Please design the outer housing of a dog collar's buckle. Datum: x along the collar, y across, z from the buckle's outer face toward the neck.

- A tongue 23.5 mm wide slides in from x = 13.4, where its 27 mm shoulders must stop, to x = 38.5. It lies at z = 2.75 to 4.75.
- A fixed 2 mm catch plate lies at z = 5 to 7 and is 20.6 mm wide. It bends away toward the neck from x = 37, and past x = 43 it widens to a 24 mm strap eye. Its two 3.2 mm fixing holes are at x = 31.8, y = ±5.5.
- Two latch arms at z = 4.85 to 6.85 swing out to about y = ±11 and need a stop there.
- A cover leaves y = ±14.6 and z = −0.7 free up to x = 20.

The strap pull tilts the tongue with about 3 N·m in use and 15 N·m in the pull test. The shop cannot weld. Wet use; 40,000 a year.

A closed sleeve resists the tilting tongue best, but it can't be welded shut. I fold it from 1.5 mm annealed 304 in a progressive die, with a 0.5 mm seam on the neck side. The catch plate, fixed through two 3.2 mm holes, bridges that seam.

Outside it is 27 × 8.5 mm, so the tongue's shoulders meet its rim. Inside it is 24 mm wide, a quarter millimetre clear of the tongue on each side. The fold's inside radius is one thickness, and the arms' backs stop against those corners.

The catch plate lies against the neck wall at z = 7. The outer wall would leave the tongue 1.5 mm of rattle, so its face is pressed in by 1 mm over a long, round-cornered recess. The tongue slides on the back of that, with 0.25 mm of play on each face, 0.5 mm in all.

From x = 37 the neck wall is notched 21 mm wide, and the catch plate rises through it.

The part in CadQuery (millimetres):

```python
"""Buckle case."""

import cadquery as cq

PLATE = 2
PLAY = 0.25
CASE_T, CASE_W, MOUTH, CASE_END, CASE_NOSE, SEAM = 1.5, 27, 13.4, 45.8, 2.4, 0.5
CASE_STEP_X, CASE_STEP_Z = 39.6, 4.7
RECESS_X, RECESS_L, RECESS_W, RECESS_R = 29.7, 25, 15, 6.5
RECESS_H = 1
CATCH_BEND_X = 37
INSERT_Z = CASE_T + RECESS_H + PLAY
DECK = INSERT_Z + PLATE
CATCH_Z = DECK + PLAY
CASE_H = CATCH_Z + PLATE + CASE_T
FIX_X = 31.8
FIX_Y = 5.5
FIX_D = 3

CASE_BEND = 2 * CASE_T
CASE_HALF = CASE_W / 2 - CASE_BEND
CASE_STEP = [(CASE_STEP_X, CASE_STEP_Z), (CASE_END, CASE_BEND + 0.4)]
FIXINGS, FIX_HOLE = [(FIX_X, -FIX_Y), (FIX_X, FIX_Y)], FIX_D + 0.2  # room for the scatter of the folds

section = cq.Workplane("YZ", origin=(MOUTH, 0, CASE_H / 2))
bore = (
    section.rect(CASE_W - 2 * CASE_T, CASE_H - 2 * CASE_T)
    .extrude(CASE_END - MOUTH)
    .edges("|X")
    .fillet(CASE_T)
)
seam = section.center(0, CASE_H / 2).rect(SEAM, CASE_H).extrude(CASE_END - MOUTH)
case = (
    section.rect(CASE_W, CASE_H)
    .extrude(CASE_END - MOUTH)
    .edges("|X")
    .fillet(CASE_BEND)
    .cut(bore)
    .cut(seam)
)

step = (
    cq.Workplane("XZ", origin=(0, CASE_W / 2, 0))
    .polyline([(CASE_END, CASE_H), (CASE_STEP_X, CASE_H)] + CASE_STEP)
    .close()
    .extrude(CASE_W)
    .edges("<X")
    .edges("<Z")
    .fillet(1)
)
case = case.cut(step)

# the eye rises through a notch
top = cq.Workplane("XY", origin=(0, 0, CASE_H))
notch = (
    top.moveTo(CATCH_BEND_X, 0)
    .rect(CASE_END, 2 * CASE_HALF, centered=(False, True))
    .extrude(-CASE_T)
)
holes = top.pushPoints(FIXINGS).circle(FIX_HOLE / 2).extrude(-CASE_T)
case = case.cut(notch).cut(holes)

nose = (
    cq.Workplane("XY")
    .moveTo(CASE_END, -CASE_HALF)
    .threePointArc((CASE_END + CASE_NOSE, 0), (CASE_END, CASE_HALF))
    .close()
    .extrude(CASE_T)
)
case = case.union(nose)

# the tongue slides on the back of the recess
recess_outline = (
    cq.Sketch()
    .rect(RECESS_L + 2 * RECESS_H, RECESS_W + 2 * RECESS_H)
    .vertices()
    .fillet(RECESS_R + RECESS_H)
)
recess = (
    cq.Workplane("XY", origin=(RECESS_X, 0, 0))
    .placeSketch(recess_outline)
    .extrude(RECESS_H, taper=45)
)
case = case.union(recess.translate((0, 0, CASE_T))).cut(recess)

result = case
```
